- Turned by a knob, it pushes a spring-loaded nut out of mesh in a syringe pump's sliding block.
- Heights from the lead screw's axis: the block has an M8 x 1.25 thread from 13.5 to 33.5, and below it a bore of 10.5.
- The nut's top lies at 9.5 in mesh and must go down 1.5, against up to 83 N.
- Two turns should do it, and in mesh the stem must not touch the nut.
- It must not be possible to unscrew it from the block in use. It can be fitted from below, before the nut.
- Knob: bought, 20 across, with a 6 mm bore 7.5 deep, pressed on. It needs finger room above the block.
- Gloved hands, ethanol.
- Quantity: 500 a year.

Two turns of M8 x 1.25 give 2.5 mm. The nut needs 1.5 mm, so the tip starts 1 mm above it, at 10.5, and stays clear in mesh.

- **Foot:** 10 mm across and 3 mm high, wider than the thread. It stops under the block's thread when the knob is turned back, so the stem can't come out, and it spreads the push on the nut. It has 0.25 mm of room all round in the bore.
- **Relief:** 6.2 mm in diameter between foot and thread. This is below the thread's core, so the threading tool can run out before the foot.
- **Top:** the thread runs up to 43, which leaves 7 mm under the knob even when it is screwed down.
- **Knob end:** knurled, 6.04 mm for the 6 mm bore, 7 mm long, with a tapered lead.

It is turned from 303 bar, which cuts freely and, once passivated, bears ethanol. The knurled end is cut first and the foot faced after parting off.

The part in FreeCAD (millimetres):

```python
"""Release stem."""

import FreeCAD as App
import Part
from FreeCAD import Vector

POCKET_TOP = 10
NUT_DROP = 1.5
NUT_TOP = POCKET_TOP - 0.5
STEM_D = 8
STEM_PITCH = 1.25
STEM_TURNS = 2
STEM_TOP = 43
STEM_FOOT_D = 10
STEM_BORE_TOP = 13.5
STEM_RELIEF_D = 6.2
STEM_RELIEF_TOP = 16
STEM_TIP = NUT_TOP + STEM_TURNS * STEM_PITCH - NUT_DROP
RELEASE_KNOB = dict(head=20, hub=13, neck=5, height=11.5, edge=1, bore=6, ribs=44)
SPIGOT_L = 7  # knurled ends in the knobs


def steps(*corners):
    """Half the section of a turned piece, from (diameter, z) corners."""
    points = [Vector(d / 2, 0, z) for d, z in corners]
    return Part.Face(Part.makePolygon(points + points[:1]))


def spigot(knob, low):
    """The knurled end that is pressed into a knob."""
    d = knob["bore"] + 0.04
    return [(d, low), (d, low + SPIGOT_L - 0.5), (d - 1, low + SPIGOT_L)]


STEM_PROFILE = [(STEM_FOOT_D - 1, STEM_TIP), (STEM_FOOT_D, STEM_TIP + 0.5), (STEM_FOOT_D, STEM_BORE_TOP), (STEM_RELIEF_D, STEM_BORE_TOP),
                (STEM_RELIEF_D, STEM_RELIEF_TOP), (STEM_D, STEM_RELIEF_TOP), (STEM_D, STEM_TOP), *spigot(RELEASE_KNOB, STEM_TOP)]
profile = STEM_PROFILE

section = steps((0, profile[0][1]), *profile, (0, profile[-1][1]))
piece = section.revolve(Vector(0, 0, 0), Vector(0, 0, 1), 360)

result = piece
Part.show(result)
```
